The body holds a turning tool in a wet lathe turret; 3,000 a year. Datum: shank axis at the turret face; x forward, y toolwards, z up (mm).

Turret: shank 30 h6×55, 27 over top flat; 90° teeth, pitch 4, first gap x=−11.7; 14 mm coolant-pin hole y=−12.5, z=−21.7; O-ring 28.3×1.78 at the root, partly in the turret bore's 1×45° mouth.

Tool slot: floor z=−20, stop face y=17, roof z=9, open at the +y side. It takes a 20 mm square tool shank on the floor, or a 16 mm one on a 4 mm shim held by the M3 screws; a 6 mm pressure plate hangs under the roof on the M4 retaining screw.

Screws at y=25.5: M8×16 clamps x=9/51; sliding M4×18 x=30, underhead z=23, stroke 7.5 down, 5.8 mm spring footed at z=10.5; M3×10 from below x=15/55, tips z=−16.6. Side screws M6×16 through stop face: x=18/52, z=−8.

Nozzle insert: 10 H7×12 bore, mouth x=60, y=11, z=16.

Loads: 16 kN per clamp screw, 4 kN down at x=100, 10 bar coolant.

Room: x≤80, y ±40, z −42 to 32; at y=−35 only z −30 to 27, widening inwards at 15°; mass under 1.9 kg.

The tool seat and teeth must resist dents, while clamping bends the web behind the slot. I choose 20MnCr5, drop forged, machined, case-hardened and ground on the fits. Forging pays because a block of the overall size weighs 4.5 kg. The clamp threads are masked from the carbon and stay soft.

The web is 24 mm thick: 32 kN at 20.5 mm from its middle gives about 140 MPa through the side-screw holes. Full width stays only in a 25 mm flange round the coolant port; carried to the front it would add 0.5 kg and break the mass limit.

At the foot of the stop face an undercut, 4.2 high and 0.8 deep, clears the tool's sharp edge and lets the grinding wheel run out.

Three straight 5 mm drillings join port and nozzle, since no drill could reach in for a single slanting one. Two have tapped outer ends for M6 plugs. The M4 screw's counterbore ends in a ledge at z 15.5, its stop.

CAD program (CadQuery, mm):

```python
"""Body."""

from math import cos, radians, sin, tan
import cadquery as cq

HEAD_L, HALF_W, TOP, BOTTOM = 70, 35, 28, -38
FLANGE_L, NOSE_Y, NOSE_R = 25, -7, 1
JAW_L, STEP_Z, STEP_R = 60, -3, 0.5
TAPER, BEVEL_Y, SLOPE_Y = 15, -28.5, 4  # bevel and sloping underside clear the neighbours in the turret
EDGE = 0.5
WALL_Y, FLOOR_Z, ROOF_Z, SLOT_R = 17, -20, 9, 0.5
RELIEF_H, RELIEF_DEPTH = 4.2, 0.8  # undercut at the foot of the back wall, for the tool's edge and the grinding wheel
SHANK_D, SHANK_L, SHANK_CHAMFER, OVER_FLAT = 30, 55, 1, 27
FLAT_X = -7  # end of the flat
TEETH, TOOTH_PITCH, TOOTH_X, TOOTH_DEPTH, ROOT_R = 9, 4, -11.7, 1.8, 0.75
GROOVE_D, GROOVE_W, GROOVE_R = 28.4, 2.8, 0.8  # O-ring groove and grinding relief
CENTRE_D, CENTRE_MOUTH, CENTRE_DEPTH = 1.6, 3.35, 3.5  # centre hole DIN 332 A
TAIL_D, TAIL_MOUTH, TAIL_DEPTH = 2.5, 5.3, 6  # centre hole DIN 332 A in the shank
PORT_D, PORT_DEPTH, PORT_R, PORT_ANGLE = 14, 12, 25, 30  # VDI 30 hole over the turret's coolant pin
DUCT_D, OVERRUN, DRILL_POINT = 5, 2, 118  # drillings
DUCT_X, RISER_Y, NOZZLE_Y, NOZZLE_Z = 9, -14, 11, 16
PLUG_D = 6
PLUG_MOUTH = 7.5
PLUG_THREAD = 9
SEAT_D = 10
SEAT_MOUTH = 10.4
SEAT_L = 12
SCREW_Y, CLAMP_SPAN = 25.5, 42
CLAMP_D = 8
CLAMP_MOUTH = 9
SHIM_T = 4
STROKE = 7.5  # then the retaining screw's head lands on a ledge above the spring's pocket
CAP_CLEAR = 4.8
CAP_BORE = 8
CAP_MOUTH = 8.5
RETAINER_L = 18
ENGAGED = 4
POCKET_D, SPRING_Z = 6.1, 10.5
SHIM_CLEAR = 3.4
SHIM_BORE = 6
SHIM_BORE_MOUTH = 6.8
SHIM_SPAN, SHIM_SCREW_L, SHIM_TIP_SUNK = 40, 10, 0.6
SIDE_SPAN, SIDE_Z, KEYWAY_D, KEYWAY_MOUTH = 34, -8, 6.8, 8.2
SIDE_D = 6
SIDE_L = 16
SIDE_THREAD = 12
SIDE_MOUTH = 6.6
BEVEL_Z = TOP - (BEVEL_Y + HALF_W) * tan(radians(TAPER))
SLOPE_Z = BOTTOM + (SLOPE_Y + HALF_W) * tan(radians(TAPER))
FLAT_Z = OVER_FLAT - SHANK_D / 2
TOOTH_XS = [TOOTH_X - k * TOOTH_PITCH for k in range(TEETH)]
PORT_Y, PORT_Z = -PORT_R * sin(radians(PORT_ANGLE)), -PORT_R * cos(radians(PORT_ANGLE))
RAMP_X = -GROOVE_W - (SHANK_D - GROOVE_D) / 2
PLATE_X = JAW_L / 2
CLAMP_XS = [PLATE_X + side * CLAMP_SPAN / 2 for side in (-1, 1)]
SHIM_XS = [(HEAD_L + side * SHIM_SPAN) / 2 for side in (-1, 1)]
SIDE_HOLES = [((HEAD_L - SIDE_SPAN) / 2, -HALF_W), ((HEAD_L + SIDE_SPAN) / 2, NOSE_Y)]
RETAINER_Z = ROOF_Z - ENGAGED + RETAINER_L
LEDGE_Z = RETAINER_Z - STROKE
SHIM_SCREW_Z = FLOOR_Z + SHIM_T - SHIM_TIP_SUNK - SHIM_SCREW_L


def facing(point, normal):
    """A place on a face, its z pointing out of the metal."""
    return cq.Workplane(cq.Plane(origin=point, normal=normal))


TOP_PLUG = facing((DUCT_X, RISER_Y, TOP), (0, 0, 1))
SIDE_PLUG = facing((DUCT_X, -HALF_W, NOZZLE_Z), (0, -1, 0))
NOZZLE = facing((JAW_L, NOZZLE_Y, NOZZLE_Z), (1, 0, 0))


def drilling(place, d, depth):
    """The room of a coolant drilling, with the drill's point."""
    r = d / 2
    room = (
        cq.Workplane("XZ")
        .polyline([(0, 0), (0, -depth - r / tan(radians(DRILL_POINT / 2))), (r, -depth), (r, 0)])
        .close()
        .revolve(360, (0, 0, 0), (0, 1, 0))
    )
    return cq.Workplane(obj=room.val().moved(place.plane.location))


def is_broken(edge, head):
    """All of the head's sharp edges are chamfered, except at the slot's rear mouth, which is deburred by hand."""
    middle = edge.positionAt(0.5)
    first, second = (
        face.normalAt(middle) for face in head.Faces() if any(edge.isSame(other) for other in face.Edges())
    )
    slot_mouth = (
        middle.x < EDGE
        and WALL_Y - EDGE < middle.y < HALF_W - EDGE
        and FLOOR_Z - EDGE < middle.z < ROOF_Z + EDGE
    )
    return first.getAngle(second) > radians(2 * TAPER) and not slot_mouth


# Head: section with the tool slot, then the nose and the step
slot = (
    cq.Workplane(origin=(0, WALL_Y, FLOOR_Z))
    .box(HEAD_L, HALF_W, ROOF_Z - FLOOR_Z, centered=False)
    .edges("|X")
    .fillet(SLOT_R)
)
nose = (
    cq.Workplane(origin=(FLANGE_L, NOSE_Y - HALF_W, 0))
    .box(HEAD_L, HALF_W, 2 * HEAD_L, centered=(False, False, True))
    .edges("|Z")
    .fillet(NOSE_R)
)
step = (
    cq.Workplane(origin=(JAW_L, 0, STEP_Z))
    .box(HEAD_L, 2 * HEAD_L, 2 * TOP, centered=(False, True, False))
    .edges("|Y")
    .fillet(STEP_R)
)
body = (
    cq.Workplane("YZ")
    .polyline([(HALF_W, BOTTOM), (HALF_W, TOP), (BEVEL_Y, TOP), (-HALF_W, BEVEL_Z), (-HALF_W, SLOPE_Z), (SLOPE_Y, BOTTOM)])
    .close()
    .extrude(HEAD_L)
    .cut(slot)
    .cut(nose)
    .cut(step)
)
head = body.val()
body = body.newObject([edge for edge in head.Edges() if is_broken(edge, head)]).chamfer(EDGE)
relief = (
    cq.Workplane(origin=(0, WALL_Y - RELIEF_DEPTH, FLOOR_Z))
    .box(HEAD_L, RELIEF_H, RELIEF_H, centered=False)
    .edges("|X")
    .fillet(SLOT_R)
)
body = body.cut(relief)

# Shank with its O-ring groove, flat and teeth
r = SHANK_D / 2
profile = (
    cq.Sketch()
    .polygon([
        (1, 0), (1, r + 1), (0, r + 1), (0, GROOVE_D / 2), (-GROOVE_W, GROOVE_D / 2), (RAMP_X, r),
        (SHANK_CHAMFER - SHANK_L, r), (-SHANK_L, r - SHANK_CHAMFER), (-SHANK_L, 0), (1, 0),
    ])
    .vertices(cq.selectors.BoxSelector((-SHANK_L, GROOVE_D / 2 - 0.01, -1), (1, GROOVE_D / 2 + 0.01, 1)))
    .fillet(GROOVE_R)
)
shank = cq.Workplane("XY").placeSketch(profile).revolve(360, (0, 0, 0), (1, 0, 0))
flat = (
    cq.Workplane(origin=(FLAT_X - SHANK_L, 0, FLAT_Z))
    .box(SHANK_L, 2 * r, r, centered=(False, True, False))
    .edges("|Y")
    .fillet(NOSE_R)
)
body = body.union(shank).cut(flat)
tooth = (
    cq.Workplane("XY")
    .box(TOOTH_PITCH, 2 * r, TOOTH_PITCH, centered=(False, True, False))
    .edges("|Y")
    .fillet(ROOT_R)
    .rotate((0, 0, 0), (0, 1, 0), -45)
)
for x in TOOTH_XS:
    body = body.cut(tooth.translate((x, 0, FLAT_Z - TOOTH_DEPTH)))
body = body.copyWorkplane(facing((JAW_L, 0, 0), (1, 0, 0))).cskHole(CENTRE_D, CENTRE_MOUTH, 60, CENTRE_DEPTH)
body = body.copyWorkplane(facing((-SHANK_L, 0, 0), (-1, 0, 0))).cskHole(TAIL_D, TAIL_MOUTH, 60, TAIL_DEPTH)

# Upper jaw: clamp threads; the retaining screw's counterbore, with the spring's pocket in its floor
for x in CLAMP_XS:
    body = body.copyWorkplane(facing((x, SCREW_Y, TOP), (0, 0, 1))).cskHole(CLAMP_D, CLAMP_MOUTH, 90, TOP)
retainer = facing((PLATE_X, SCREW_Y, TOP), (0, 0, 1))
body = body.copyWorkplane(retainer).cskHole(CAP_BORE, CAP_MOUTH, 90, TOP - LEDGE_Z)
body = body.copyWorkplane(retainer).hole(POCKET_D, TOP - SPRING_Z)
body = body.copyWorkplane(retainer).hole(CAP_CLEAR, TOP)

# Lower jaw: the shim's screws
for x in SHIM_XS:
    place = facing((x, SCREW_Y, BOTTOM), (0, 0, -1))
    body = body.copyWorkplane(place).cskHole(SHIM_BORE, SHIM_BORE_MOUTH, 90, SHIM_SCREW_Z - BOTTOM)
    body = body.copyWorkplane(place).hole(SHIM_CLEAR, -BOTTOM)

# Side screws: a hole for the key, then the thread behind the back wall
for x, y in SIDE_HOLES:
    body = body.copyWorkplane(facing((x, y, SIDE_Z), (0, -1, 0))).cskHole(
        KEYWAY_D, KEYWAY_MOUTH, 90, WALL_Y - SIDE_THREAD - y
    )
    body = body.copyWorkplane(facing((x, WALL_Y, SIDE_Z), (0, 1, 0))).cskHole(SIDE_D, SIDE_MOUTH, 90, SIDE_L)

# Coolant: port, riser, cross drilling and the drilling to the nozzle
port = facing((0, PORT_Y, PORT_Z), (-1, 0, 0))
body = body.copyWorkplane(port).cskHole(PORT_D, PORT_D + 2 * EDGE, 90, PORT_DEPTH)
body = body.cut(drilling(port, PORT_D, PORT_DEPTH))
for place, depth in ((TOP_PLUG, TOP - PORT_Z), (SIDE_PLUG, HALF_W + NOZZLE_Y + OVERRUN)):
    body = body.copyWorkplane(place).cskHole(PLUG_D, PLUG_MOUTH, 90, PLUG_THREAD)
    body = body.cut(drilling(place, DUCT_D, depth))
body = body.copyWorkplane(NOZZLE).cskHole(SEAT_D, SEAT_MOUTH, 90, SEAT_L)
body = body.cut(drilling(NOZZLE, DUCT_D, JAW_L - DUCT_X + OVERRUN))

result = body
```
